- Needed: 600 a year of the end support that holds two guide shafts above a machine bed and carries an adjustable stop.
- Datum: middle of the foot, on the bed.
- Shafts: 19.05 mm, at y = ±25.4, z = 23.8. Each has a flat facing up, 1.6 mm deep and 8 mm long, at the support's mid-thickness. A ring on each shaft bears on the outer face, 17.5 mm from the inner face.
- Stop: a 1/2-20 screw at y = 0, z = 32.5, locked by a nut on the outer face.
- Bed: threads for 5/16 in cap screws at y = ±50.8, reached from above.
- Load: the stop pushes outward with 2.5 kN at every stroke, millions of times, and with 7.3 kN once.
- Tooling sweeps across 46 mm above the bed. Width up to 135 mm.
- Aluminium saddle on the same shafts; 5 to 50 °C.

Because the saddle on these shafts is aluminium, I mill the plate from 6061-T6 too: the shaft spacing then grows equally in both as they warm.

The rings set the thickness at 17.5 mm. That leaves 2 mm of metal on each side of the 13.5 mm counterbores, which sink the foot screws' heads 8 mm deep. A height of 44.45 mm keeps the plate 1.6 mm below the tooling.

The shaft seats are reamed to 19.08 mm, a slip fit that lets the plate go on by hand. A 3/8-24 set screw then enters from the top above each shaft and bears on its flat. This takes up the play and stops the plate from sliding inward; the rings hold it outward.

The stop's thread runs through the whole thickness and is chamfered at both mouths. Fatigue around this thread is the point to test.

The part in build123d (millimetres):

```python
"""Near plate."""

from build123d import *

IN = 25.4
EDGE = 0.4  # edge break
THREAD_MOUTH = 0.2  # countersink beyond a thread's major diameter
LEAD_IN = 0.5  # 45 degree chamfer at bores and spigots
AXIS_Z = 15 / 16 * IN  # shafts above the feet
SHAFT_PITCH = 2 * IN
SHAFT_YS = (-SHAFT_PITCH / 2, SHAFT_PITCH / 2)  # front, rear
STOP_Z = 32.5
UNF_3_8 = (3 / 8 * IN, IN / 24, 8.5)
UNF_1_2 = (1 / 2 * IN, IN / 20, 29 / 64 * IN)
PLATE_T, PLATE_W, PLATE_H = 11 / 16 * IN, 4.75 * IN, 1.75 * IN
FOOT_PITCH = 4 * IN
FOOT_HOLE_D, FOOT_CBORE_D, FOOT_CBORE_DEPTH = 11 / 32 * IN, 17 / 32 * IN, 8  # for 5/16 in cap screws, ASME B18.3
SHAFT_SEAT_D = 0.751 * IN  # slip fit on the shafts
ABOVE = (Align.CENTER, Align.CENTER, Align.MIN)


def turned(outline):
    """A body of revolution about z from (diameter, z) corners."""
    with BuildPart() as body:
        with BuildSketch(Plane.XZ):
            Polygon(*[(d / 2, z) for d, z in outline], align=None)
        revolve(axis=Axis.Z)
    return body.part


def through_hole(d, length):
    """A hole along z through a plate of that thickness, chamfered at both mouths."""
    half = length / 2
    return turned([(0, half), (d + 2 * LEAD_IN, half), (d, half - LEAD_IN), (d, LEAD_IN - half), (d + 2 * LEAD_IN, -half), (0, -half)])


screw_face = Plane.XY.offset(PLATE_H)

seat, stop_thread = through_hole(SHAFT_SEAT_D, PLATE_T), through_hole(UNF_1_2[0], PLATE_T)
with BuildPart() as plate:
    Box(PLATE_T, PLATE_W, PLATE_H, align=ABOVE)
    chamfer(plate.edges().filter_by(Axis.X), EDGE)
    chamfer(plate.edges().filter_by(Plane.YZ), EDGE)
    with Locations(Plane.YZ):
        with Locations(*[(y, AXIS_Z) for y in SHAFT_YS]):
            add(seat, mode=Mode.SUBTRACT)
        with Locations((0, STOP_Z)):
            add(stop_thread, mode=Mode.SUBTRACT)
    with Locations(Plane.XY.offset(PLATE_H)), GridLocations(0, FOOT_PITCH, 1, 2):
        CounterBoreHole(FOOT_HOLE_D / 2, FOOT_CBORE_D / 2, FOOT_CBORE_DEPTH)
    with Locations(screw_face), GridLocations(0, SHAFT_PITCH, 1, 2):
        CounterSinkHole(UNF_3_8[0] / 2, UNF_3_8[0] / 2 + THREAD_MOUTH, abs(screw_face.origin.Z - AXIS_Z), 90)

result = plate.part
```
